Design the rear wall of a wafer-rinsing bowl. The bowl's axis falls 10° toward this wall, so the water runs toward it. Heights are below that axis.

- The bowl's round wall is 384 mm outside. Under it runs a drain trough, 74 mm wide outside, whose inner floor is at 224 mm.
- A drain box seals against the rear face with a flat gasket. Its flange is 110 mm wide and reaches from 168 to 243 mm. Its inlet is 44 × 26 mm, centred at 211 mm.
- The box comes with four M5 screws, 46 mm to each side, at 196 and 230 mm.
- The motor's 68 mm nose enters on the axis. A rubber grommet for an 80 mm hole closes the gap and presses on both faces out to 92 mm diameter.
- The bowl stands under an estimated 0.1 kPa.
- Deionized water and warm nitrogen touch the wall.
- 120 are needed each year.

The wall has to close the bowl, carry the drain box and give two seals a flat face. One laser-cut plate of 316L does all three, and it is electropolished together with the welded bowl.

Pressure doesn't set the thickness: 0.0001 N/mm² × π × 192² is only 12 N. At 5 mm, the plate gives each M5 screw a thread as long as its diameter, without added nuts.

The disc matches the bowl's 384 mm. A tab, 112 mm wide, continues down to 244 mm and backs the whole flange of the drain box. The lower edge of the 44 × 26 mm port lies at 211 + 13 = 224 mm, level with the trough's floor, so no sill holds water back. The threaded holes go right through, but the nearest are 201 mm from the axis, outside both bowl and trough, and can't leak. The 80 mm hole leaves 6 mm round the motor's nose for the grommet.

The model, in OpenSCAD:

```openscad
// Bowl back.

$fn = 96;

BOWL_D = 380;
BOWL_WALL = 2;
BOWL_BACK_T = 5;
BOWL_R = BOWL_D / 2 + BOWL_WALL;
DRAIN_PORT = [44, 26];
DRAIN_PORT_UP = -211;
DRAIN_CORNER = 6;
DRAIN_SCREWS = [for (x = [-46, 46], up = [-196, -230]) [x, up]];
DRAIN_SCREW_D = 5;
DRAIN_TAB = [-56, 56, -244, -150];  // the part of the bowl's back that carries the drain box
DRAIN_TAB_CORNER = 6;
SHAFT_HOLE_D = 80;

eps = 0.01;

module rounded(radius) {
    offset(r = radius) offset(delta = -radius) children();
}

module corners(x0, x1, y0, y1) {
    translate([x0, y0]) square([x1 - x0, y1 - y0]);
}

module drill(spots, diameter, depth) {
    for (spot = spots)
        translate([spot[0], spot[1], -depth - eps])
            cylinder(d = diameter, h = depth + 2 * eps);
}

module drain_port() {
    translate([0, DRAIN_PORT_UP])
        rounded(DRAIN_CORNER) square(DRAIN_PORT, center = true);
}

module back() {
    difference() {
        translate([0, 0, -BOWL_BACK_T])
            linear_extrude(BOWL_BACK_T)
                union() {
                    circle(r = BOWL_R, $fn = 360);
                    rounded(DRAIN_TAB_CORNER)
                        corners(DRAIN_TAB[0], DRAIN_TAB[1], DRAIN_TAB[2], DRAIN_TAB[3]);
                }
        drill([[0, 0]], SHAFT_HOLE_D, BOWL_BACK_T);
        translate([0, 0, -BOWL_BACK_T - eps])
            linear_extrude(BOWL_BACK_T + 2 * eps) drain_port();
        drill(DRAIN_SCREWS, DRAIN_SCREW_D, BOWL_BACK_T);
    }
}

back();
```
